Design the front half of a two-part piston for a 16 mm air cylinder, 10,000 a year. Depths run rearward from its front face.
- Rod: 7.98 mm, with an O-ring near its end, entering from the front. Its end must bear at 1.8 mm.
- Cushion ring on the front face: dovetail bore, 9.0 mm at the face and 9.7 mm from 0.8 mm ahead of it; outside 12.2 mm.
- Lip seal: free bore 11.9 mm, 2.5 mm wide. It must slide on from the rear without stretching over an edge.
- The rear half closes the seal's groove at 3.4 mm. It centres on this part in a 7.8 mm seat whose floor is at 5.9 mm. Its pocket for the magnet is 12.2 mm wide and runs from 3.4 to 5.3 mm.
- Ring magnet 12 x 8 x 1.5, between seal and rear half, glued here. It must not be squeezed.
- An M4 screw from the rear clamps everything to the rod with 3.75 kN. Stop load 1.1 kN.

Everything here is round and concentric, so it is turned. The clamp force decides the alloy: the boss's rear end has 26.9 mm² round its 4.5 mm hole, which makes 139 MPa. A blow on the rear stop runs through the boss as well and adds up to 1.1 kN, so it sees 180 MPa at most. 7075-T6 takes that with plenty in hand.

The front flange is 15.6 mm across and only 0.7 mm thick. Behind it the 12 mm seal seat is open to the rear, so the seal slides straight on. The groove is 2.7 mm wide once the other half closes it.

A 7.78 mm boss runs on through the magnet to 5.9 mm. It carries the screw's force past the magnet, which sits loose round it in the glue.

In front, a 1 mm dovetail hub holds the cushion ring. The rod's socket starts in that hub, which makes it 2.8 mm deep, and a 30° lead-in eases the O-ring in.

The part in build123d (millimetres):

```python
"""Piston. The front half: the seal slides onto its open seat, and the screw's force goes through the boss, past the magnet."""

import math
from build123d import *

M4_CLEAR = 4.5
ROD_D = 8
ROD_PLAY = 0.02  # off the boss's diameter, for its seat in the rear half
PISTON_D = 15.6
PISTON_FLANGE = 0.7
PISTON_GROOVE_D = 12
PISTON_GROOVE_W = 2.7
PISTON_BREAK = 0.1
PISTON_LEAD = 0.2
ROD_SOCKET_DEPTH = 2.8  # the rod's end bears on the floor of this socket
ROD_SOCKET_LEAD = 0.5  # 30 degree lead-in for the O-ring
MAGNET_PLAY = 0.2  # on the diameter, inside and outside, and along the axis
BOSS_SEAT_DEPTH = 0.6  # centres the rear half on the piston's boss
HUB_NECK_D = 9  # dovetail hub that keeps a cushion ring
HUB_LIP_D = 9.7
HUB_L = 1
HUB_LAND = 0.2
MAGNET_BORE = 8
MAGNET_T = 1.5
TAN30 = math.tan(math.radians(30))
PISTON_SPLIT = PISTON_FLANGE + PISTON_GROOVE_W
SEAL_SEAT_END = PISTON_SPLIT + PISTON_LEAD
MAGNET_POCKET_DEPTH = PISTON_LEAD + MAGNET_T + MAGNET_PLAY
BOSS_SEAT_D = MAGNET_BORE - MAGNET_PLAY
PISTON_L = PISTON_SPLIT + MAGNET_POCKET_DEPTH + BOSS_SEAT_DEPTH


def turned(outline):
    """The solid of revolution about Z of an outline of (radius, z) points."""
    with BuildPart(mode=Mode.PRIVATE) as part:
        with BuildSketch(Plane.XZ):
            with BuildLine():
                Polyline(*outline, close=True)
            make_face()
        revolve(axis=Axis.Z)
    return part.part


def hub_outline(face_d):
    """A dovetail hub on the face z = 0, from its end out to the rim of that face."""
    lip, r = HUB_LIP_D / 2, face_d / 2
    return [(lip - PISTON_BREAK, HUB_L), (lip, HUB_L - PISTON_BREAK), (lip, HUB_L - HUB_LAND), (HUB_NECK_D / 2, 0),
            (r - PISTON_BREAK, 0), (r, -PISTON_BREAK)]


r, seat, boss, socket = PISTON_D / 2, PISTON_GROOVE_D / 2, (BOSS_SEAT_D - ROD_PLAY) / 2, ROD_D / 2
floor = HUB_L - ROD_SOCKET_DEPTH
with BuildPart() as piston:
    add(turned([(0, HUB_L), *hub_outline(PISTON_D), (r, PISTON_BREAK - PISTON_FLANGE), (r - PISTON_BREAK, -PISTON_FLANGE), (seat, -PISTON_FLANGE),
                (seat, -PISTON_SPLIT), (seat - PISTON_LEAD, -SEAL_SEAT_END), (boss, -SEAL_SEAT_END), (boss, PISTON_LEAD - PISTON_L),
                (boss - PISTON_LEAD, -PISTON_L), (0, -PISTON_L)]))
    add(turned([(0, HUB_L), (socket + ROD_SOCKET_LEAD * TAN30, HUB_L), (socket, HUB_L - ROD_SOCKET_LEAD), (socket, floor), (0, floor)]), mode=Mode.SUBTRACT)
    with Locations((0, 0)):
        Hole(M4_CLEAR / 2)

result = piston.part
```
